This part ties a server card's circuit board to its air-duct cover and takes regulator heat to the cooler above. Measure x from the board's bracket end, y from its finger tips, z from its component face. The board fills x 0 to 266.7, y 12.75 to 108.1. M2.5 screws from behind reach z = 5.4 at x 52 and 200, y 20.8, 58.4 and 93.6, and at (250, 66); four more pass through to the cover, which meets the part at z = 9.4, at (8.5, 17.7), (7, 103.2), (260, 17.7) and (260, 103.2). Two bracket screws enter the end at y 17.3 and 99.5, z 6.2. The bracket's sunk panel bears there at x -0.24; the plate round it lies at x -1.04.

Two 68 mm chip rows, 1 mm high, at x 66 and 186, centred on y 58.4, give 16 W each through pads needing 1.5 mm gaps. Inductors are 4.2 mm high. The cooler starts at z 8.5, y 18.4; its fins at the bracket end, x 0.3 to 15 and y 20.6 to 96.2, hang to z 7.5. Keep clear: a 72 mm square ring at (126, 58.4); a socket, x from 248.7, y 73.6 to 94.4; a latch, x 142 to 155.5, up to y 16.1; a bay, x 13 to 218, above y 101.5, up to z 7. A lid 1.5 mm thick closes the bay, flush with the cover's top at y 111.15, and reaches up to z 9.3. Behind the board, which is 1.57 mm thick, a backplate ends at z -4.07 and y 108.3. Yearly need: 100,000.

Seats at many heights, ribs and bosses in one heat-conducting piece call for an aluminium die casting, A380. Only the board's and bracket's seats are milled; the holes are drilled and the screw threads tapped.

A 2 mm plate lies at z 5 to 7. That clears the inductors by 0.8 mm and leaves the upper pads their 1.5 mm below the cooler. Two ribs reach down to z 2.5, 1.5 mm above the chips. Bosses carry the seven board screws.

Walls are 2.5 mm thick and widen at the corner screws. The lower wall steps round the latch's notch, which is 3.5 mm deep. There the rim toward the cooler is 1.5 mm thick and ends at y 17.75; at 2.5 mm it would run into the cooler's edge at 18.4.

Windows clear the ring and the socket by about 0.5 mm at the sides. The bay is open from behind up to z 7.4, under a 2 mm roof. If its pocket started at y 101.5, the draft and the rounded floor would carry its lower wall into the space to be kept clear, by 0.2 mm at the board and 0.7 mm at z 7. So the pocket starts at y 100.4, where its rounded corners clear the space too; that leaves 1.6 mm of wall at the board. Draft is 1.5 degrees outside and 3 inside, or 2 on the bosses, and nothing is undercut.

CAD program (CadQuery, mm):

```python
"""Frame."""

import cadquery as cq
from math import radians, tan

LENGTH = 266.7
TOP = 111.15
EDGE = 12.75
BOARD_T, BOARD_TOP = 1.57, 108.1
KEY_X = 57.15
MIDDLE = 58.4  # of the chip rows, the ring and the cooler
BAY_START, BAY_END, BAY_FLOOR = 13, 218, 101.5
COVER_WALL = 1.5
BRACKET_T = 0.86
NOSE = KEY_X - 59.05 + BRACKET_T  # the card's x at the bracket's inner face
VENT_X = 17.65
SUNK = 0.8
VENT_SCREW_DX = 22.9
VENT_SCREW_DY = 82.2
VENT_SCREWS = [(VENT_X + i * VENT_SCREW_DX / 2, MIDDLE + j * VENT_SCREW_DY / 2) for i in (-1, 1) for j in (-1, 1)]
SEAT, RELIEF_TOP, RELIEF_R = NOSE + SUNK, 108, 6  # the end is cut back to where the bracket's sunk panel bears
M, M_CORE, M_CLEAR, END_THREAD, END_DRILL = 2.5, 2.05, 2.7, 5.2, 6
SEAM = 9.4
NOTCH_X, NOTCH_W, NOTCH_DEPTH, NOTCH_ANGLE = 148.7, 15.2, 3.5, 30  # clears the PCIe CEM keep-out for the slot's latch
SHROUD_SCREWS = [(8.5, 17.7), (7, 103.2), (260, 17.7), (260, 103.2)]
PLATE_UNDER, PLATE_TOP, ROOF_UNDER, WALL, BOSS_D = 5, 7, 7.4, 2.5, 6.4
RIM_W, LAND_W = 7.3, 7.8  # at the corner screws, toward the air-duct cover and toward the board
NOTCH_RIM = 1.5  # between the notch and the cooler
DRAFT_OUT, DRAFT_IN, CAST_R, STOCK = 1.5, 3, 0.8, 0.3
FRAME_SCREWS = [(x, y) for x in (52, 200) for y in (20.8, MIDDLE, 93.6)] + [(250, 66)]
SKIM_Y = BOARD_TOP + 0.3
BACK_T = 1
DIMPLE_H = 1.5
BACK = -BOARD_T - DIMPLE_H - BACK_T
GPU_X = 126
RING_OUT = 72
RING_R = 3
STAGE_DX = 60
STAGE_SIZE = (6, 5, 1)
PAD_W = 5
PAD_L = 70
PAD_GAP = 1.5
SOCKET_Y = 84
SOCKET_L = 18
SOCKET_W = 20.8


def box(x0, x1, y0, y1):
    return [(x0, y0), (x1, y0), (x1, y1), (x0, y1)]


def outline(points, r=0):
    """A sketch from corners (x, y), all rounded by r."""
    sketch = cq.Sketch().polygon([*points, points[0]])
    return sketch.vertices().fillet(r).reset() if r else sketch


def level(z, x=0, y=0):
    return cq.Workplane("XY", origin=(x, y, z))


def pocket(points, z, depth, r=2):
    """A cored pocket from its mouth at z: drafted, with a rounded floor."""
    core = level(z).placeSketch(outline(points, r)).extrude(depth, taper=DRAFT_IN)
    return core.faces(">Z" if depth > 0 else "<Z").edges().fillet(CAST_R)


def round_notch(y, wall=0):
    """Corners that lead the frame's lower edge, at height y, round the latch's notch and a wall behind it."""
    slope, top = tan(radians(NOTCH_ANGLE)), EDGE + NOTCH_DEPTH + wall
    half = NOTCH_W / 2 + wall * slope
    foot = half + (top - y) * slope
    return [(NOTCH_X - foot, y), (NOTCH_X - half, top), (NOTCH_X + half, top), (NOTCH_X + foot, y)]


def duct_floor():
    """The sunk side of the frame; the rims widen at the corner screws."""
    low, high, wide, ends = EDGE + WALL, BAY_FLOOR - WALL, EDGE + RIM_W, 6
    return pocket([(-ends, wide), (BAY_START, wide), (BAY_START, low), *round_notch(low, NOTCH_RIM),
                   (LENGTH - 12, low), (LENGTH - 12, wide), (LENGTH + ends, wide),
                   (LENGTH + ends, high), (BAY_START - 4, high), (BAY_START - 4, 2 * MIDDLE - wide), (-ends, 2 * MIDDLE - wide)],
                  SEAM, PLATE_TOP - SEAM, 1.1)


def make_frame_casting():
    low, high, wide, roof = EDGE + WALL, BAY_FLOOR - WALL, EDGE + LAND_W, TOP - COVER_WALL
    bay_start, bay_end = BAY_START - 0.1, BAY_END + 0.1
    notch = cq.selectors.BoxSelector((NOTCH_X - NOTCH_W, EDGE - 1, -1), (NOTCH_X + NOTCH_W, EDGE + NOTCH_DEPTH + 1, 1))
    profile = (
        outline([(NOSE, EDGE), *round_notch(EDGE), (LENGTH, EDGE), (LENGTH, TOP), (NOSE, TOP)])
        .vertices(notch)
        .fillet(CAST_R)
        .reset()
    )
    frame = level(SEAM).placeSketch(profile).extrude(BACK - SEAM, taper=DRAFT_OUT)

    # the recess for the bay's lid, widest at the back
    lean = (SEAM - BACK) * tan(radians(DRAFT_OUT))
    recess = outline(box(bay_start - lean, bay_end + lean, roof - lean, TOP + 5))
    frame = frame.cut(level(BACK).placeSketch(recess).extrude(SEAM - BACK, taper=DRAFT_OUT))

    # the end blocks reach over the board and the backplate
    board = outline(box(-5, LENGTH + 5, 0, SKIM_Y + 0.4))
    frame = frame.cut(level(BACK).placeSketch(board).extrude(-STOCK - BACK, taper=DRAFT_IN))

    frame = (
        frame.cut(duct_floor())
        # the bay's pocket starts lower, so that its draft and rounded corners clear the bay
        .cut(pocket(box(bay_start - 0.7, bay_end + 0.7, BAY_FLOOR - 1.1, TOP + 5), BACK, ROOF_UNDER - BACK, 1.5))
        .cut(pocket(box(bay_end + 3, LENGTH - 11, BAY_FLOOR, BOARD_TOP), -STOCK, ROOF_UNDER + STOCK))
        .cut(pocket([(WALL, wide), (BAY_START, wide), (BAY_START, low), *round_notch(low, WALL),
                     (LENGTH - 12, low), (LENGTH - 12, wide), (LENGTH - WALL, wide),
                     (LENGTH - WALL, high), (BAY_START - 4, high), (BAY_START - 4, 2 * MIDDLE - wide), (WALL, 2 * MIDDLE - wide)],
                    -STOCK, PLATE_UNDER + STOCK, 1.15))
    )

    frame = frame.union(
        level(PLATE_UNDER)
        .pushPoints(FRAME_SCREWS)
        .circle(BOSS_D / 2 - 0.2)
        .extrude(-PLATE_UNDER - STOCK, taper=DRAFT_OUT + 0.5)
    )

    # ribs down to the power stages
    rib = cq.Sketch().rect(PAD_W, PAD_L).vertices().fillet(1.5).reset()
    for side in (-1, 1):
        frame = frame.union(
            level(PLATE_UNDER, GPU_X + side * STAGE_DX, MIDDLE)
            .placeSketch(rib)
            .extrude(STAGE_SIZE[2] + PAD_GAP - PLATE_UNDER, taper=DRAFT_IN)
        )
    ceiling = frame.faces("|Z").filter(lambda f: abs(f.Center().z - PLATE_UNDER) < 1e-3).val()
    frame = frame.newObject([edge for wire in ceiling.innerWires() for edge in wire.Edges()]).fillet(CAST_R)

    # windows for the ring and the socket
    for x, y, length, width, r in [
        (GPU_X, MIDDLE, RING_OUT + 1, RING_OUT + 1, RING_R),
        (LENGTH, SOCKET_Y, 2 * SOCKET_L + 2, SOCKET_W + 1, 1.5),
    ]:
        window = cq.Sketch().rect(length, width).vertices().fillet(r).reset()
        frame = frame.cut(level(PLATE_TOP, x, y).placeSketch(window).extrude(-PLATE_TOP - STOCK, taper=-DRAFT_IN))
    return frame


frame = make_frame_casting()

# the board's seat
frame = frame.cut(level(0).placeSketch(outline(box(-5, LENGTH + 5, 0, SKIM_Y))).extrude(BACK))

# the bracket's seat
frame = frame.cut(
    level(0).placeSketch(outline(box(SEAT - 3 * RELIEF_R, SEAT, 0, RELIEF_TOP), RELIEF_R)).extrude(SEAM)
)

frame = frame.cut(level(0).pushPoints(FRAME_SCREWS).circle(M / 2).extrude(SEAM))
frame = frame.cut(level(0).pushPoints(SHROUD_SCREWS).circle(M_CLEAR / 2).extrude(SEAM))

end_screws = cq.Workplane("YZ", origin=(SEAT, 0, 0)).pushPoints([(y, z) for z, y in VENT_SCREWS[:2]])
frame = frame.cut(end_screws.circle(M / 2).extrude(END_THREAD))
end_cores = cq.Workplane("YZ", origin=(SEAT, 0, 0)).pushPoints([(y, z) for z, y in VENT_SCREWS[:2]])
frame = frame.cut(end_cores.circle(M_CORE / 2).extrude(END_DRILL))

result = frame
```
